Two such rods guide the hand-set cross slide of a welding carriage, where fine dust is always about; 600 are needed a year. Each lies in a channel 234 mm long and enters an 8 mm bore 4 mm deep in the plate at either end; a slider 44 mm long runs on it in a bronze bush of 8 mm bore, open on the screws' side, and presses on it with up to 400 N. From outside, five M4 screws with 90° cone points push the rod toward the slider at 56, 92.5, 129, 165.5 and 202 mm from the channel's end, to take up play, and behind the rod the channel leaves 0.3 mm of room. Stops keep the whole slider between 49 and 234 mm from that same end.

The rod needs a hard, smooth surface for bronze, and backing along its length. I take bright C45 bar, face and spot it while it is soft, then grind it centreless and hard-chrome it, so that dust wears the bush first.

At 241.8 mm it leaves 0.1 mm free in each end bore. The finished diameter is 7.96 mm.

Each screw gets a conical seat 3.6 mm wide, with a 2 mm hole below it to clear the point. The seats spread the screw's pressure and keep the rod from turning. With support every 36.5 mm, 400 N in mid-span bends the rod with 400 × 36.5 / 4 = 3,650 N mm, or 74 MPa. Without the screws it would give way until it met the channel, and the torch would move by that play. The slider is longer than the screws' pitch, so at least one screw always backs the rod beneath it.

The part in CadQuery (millimetres):

```python
"""Cross rod."""

from math import radians, tan
import cadquery as cq

LEAD_IN = 0.4
RUNNING = 0.04  # taken off a shaft that turns or slides
END_PLAY = 0.1
CROSS_L = 234
SLIDE_ROD = 8
ROD_RECESS = 4
ROD_SCREWS = [56 + 36.5 * k for k in range(5)]  # gib screws: they back the rods and take up the slider's play
GIB_SEAT = 3.6
SEAT_D = 2
SEAT_DEPTH = 2.5

shaft = (
    cq.Workplane("XY", origin=(0, 0, END_PLAY - ROD_RECESS))
    .circle((SLIDE_ROD - RUNNING) / 2)
    .extrude(CROSS_L + 2 * (ROD_RECESS - END_PLAY))
    .edges("%CIRCLE")
    .chamfer(LEAD_IN)
)

# A countersunk hole along -X that ends in the drill's cone
top = SLIDE_ROD / 2
seat = (
    cq.Workplane("XY")
    .polyline([
        (top, 0),
        (top, GIB_SEAT / 2),
        (top - (GIB_SEAT - SEAT_D) / 2, SEAT_D / 2),
        (top - SEAT_DEPTH, SEAT_D / 2),
        (top - SEAT_DEPTH - SEAT_D / 2 / tan(radians(59)), 0),
    ])
    .close()
    .revolve(360, (0, 0, 0), (1, 0, 0))
)

for z in ROD_SCREWS:
    shaft = shaft.cut(seat.translate((0, 0, z)))

result = shaft
```
